Inside each adsorption tower a round grid carries the bed. Ceramic balls of 25 mm are poured through a 160 mm hole in its middle, and a loose disc then closes that hole. I need the piece under the grid on which this disc rests.

Measure from the grid's underside and axis. The disc is 158 mm across, lies with its underside at zero, and has gas holes out to a radius of 65 mm. The grid's own gas holes start at a radius of 115 mm. Below the grid 35 mm is free, later filled with balls.

As worst case, let the disc carry the whole bed and its hold-down springs: 78 kg x 9.81 + 1,780 N = 2.5 kN. The gas is dry, with a dew point of -40 °C. We build 150 machines with two towers each: 300 pieces a year.

A flat ring does this job, 190 mm outside, 140 mm inside and 6 mm thick.

The inner edge has to catch a 158 mm disc without covering its gas holes, which reach a radius of 65 mm. At 70 mm it clears them by 5 mm and leaves a 9 mm seat. The balls still pass easily through the 140 mm opening. Outside, the ring laps 15 mm under the grid, enough for a weld, and stops 20 mm short of the grid's own holes.

Even if it were held only at its outer edge, 25 mm from the load, 2.5 kN would bend it with 2,500 x 25 / (π x 190 x 6²/6) = 17 MPa. Mild steel is ample.

It stays bare, since gas this dry doesn't rust it and paint could flake into the bed. Laser cutting from plate gives the finished outline without tooling, which suits 300 a year.

The model, in build123d:

```python
"""Cover ledge. Drawn upward from its own lower face: z = 6 here is the grid's underside."""

from build123d import *

RING_T = 6
COVER_LEDGE = (190, 140)
CUT = Mode.SUBTRACT
CENTRE = [(0, 0)]


def rod(d, start, end, plane=Plane.XY, at=CENTRE, mode=Mode.ADD):
    with BuildSketch(plane.offset(start)) as sketch:
        with Locations(*at):
            Circle(d / 2)
    extrude(sketch.sketch, end - start, dir=plane.z_dir, mode=mode)


def hole(d, start, end, plane=Plane.XY, at=CENTRE):
    rod(d, start, end, plane, at, CUT)


def sleeve(outer, inner, start, end):
    """A plain disc, ring or tube along z."""
    with BuildPart() as part:
        rod(outer, start, end)
        if inner:
            hole(inner, start, end)
    return part.part


result = sleeve(*COVER_LEDGE, 0, RING_T)
```
